Requirements for the driven gear between a small gearmotor and a lead screw in a prosthetic hand:
- It meshes with a pinion of 17 teeth, module 0.5, 20° pressure angle, at a centre distance of 10 mm.
- The pinion brings up to 32 mN m at about 3,100 rpm unloaded, in both directions and in short runs.
- It sits on the screw's 3 mm end, which has a flat 1 mm from the axis over 3.5 mm of length.
- The same gears turn beside it at 13 mm pitch, and must not touch.
- The plates in front of it and behind it are 6.5 mm apart.
- Four drives per hand and 100 hands a year make 400.

The centre distance settles the size: 2 × 10 / 0.5 = 40 teeth in all, less 17, leaves 23. The tip diameter is then 12.5 mm, which keeps 0.5 mm between neighbours at 13 mm pitch.

The tooth force is 32 / 4.25 = 7.5 N. Free-cutting brass carries that easily over a face of 3.5 mm, as long as the screw's flat. At 400 a year, blanks are turned from bar, the bore is broached and the teeth are hobbed.

Each tooth is thinned by 0.05 mm at the pitch circle for backlash. The bore is 3.04 mm with a matching flat at 1.02 mm: the flat drives, and retaining compound fills the play so that the gear doesn't rattle when the motor reverses.

CAD program (CadQuery, mm):

```python
"""Gear wheel."""

import math
import cadquery as cq

MODULE = 0.5
WHEEL_TEETH = 23
GEAR_WIDTH = 3.5
BACKLASH = 0.05
SHAFT_D, GEAR_BORE, SHAFT_FLAT = 3, 3.04, 1  # the flat lies this far from the axis
GEAR_FLAT = SHAFT_FLAT + (GEAR_BORE - SHAFT_D) / 2  # the flat drives; retaining compound fills the play


def polar(radius, degrees):
    return radius * math.cos(math.radians(degrees)), radius * math.sin(math.radians(degrees))


teeth = WHEEL_TEETH

pitch = MODULE * teeth / 2
base, root, tip = polar(pitch, 20)[0], pitch - 1.25 * MODULE, pitch + MODULE


def unwound(r):
    angle = math.acos(min(base / r, 1))
    return math.degrees(math.tan(angle) - angle)


def flank(r, centre, side):
    return polar(r, centre + side * (90 / teeth - math.degrees(BACKLASH / 2 / pitch) + unwound(pitch) - unwound(r)))


profile = cq.Workplane("XY").moveTo(*flank(root, 0, -1))
for centre in (360 * k / teeth for k in range(teeth)):
    profile = (
        profile.lineTo(*flank(base, centre, -1))
        .threePointArc(flank(pitch, centre, -1), flank(tip, centre, -1))
        .lineTo(*flank(tip, centre, 1))
        .threePointArc(flank(pitch, centre, 1), flank(base, centre, 1))
        .lineTo(*flank(root, centre, 1))
        .lineTo(*flank(root, centre + 360 / teeth, -1))
    )
piece = profile.close().extrude(GEAR_WIDTH)

half_flat = math.sqrt((GEAR_BORE / 2) ** 2 - GEAR_FLAT**2)
bore = (
    cq.Workplane("XY")
    .moveTo(GEAR_FLAT, half_flat)
    .threePointArc((-GEAR_BORE / 2, 0), (GEAR_FLAT, -half_flat))
    .close()
    .extrude(GEAR_WIDTH)
)

result = piece.cut(bore)
```
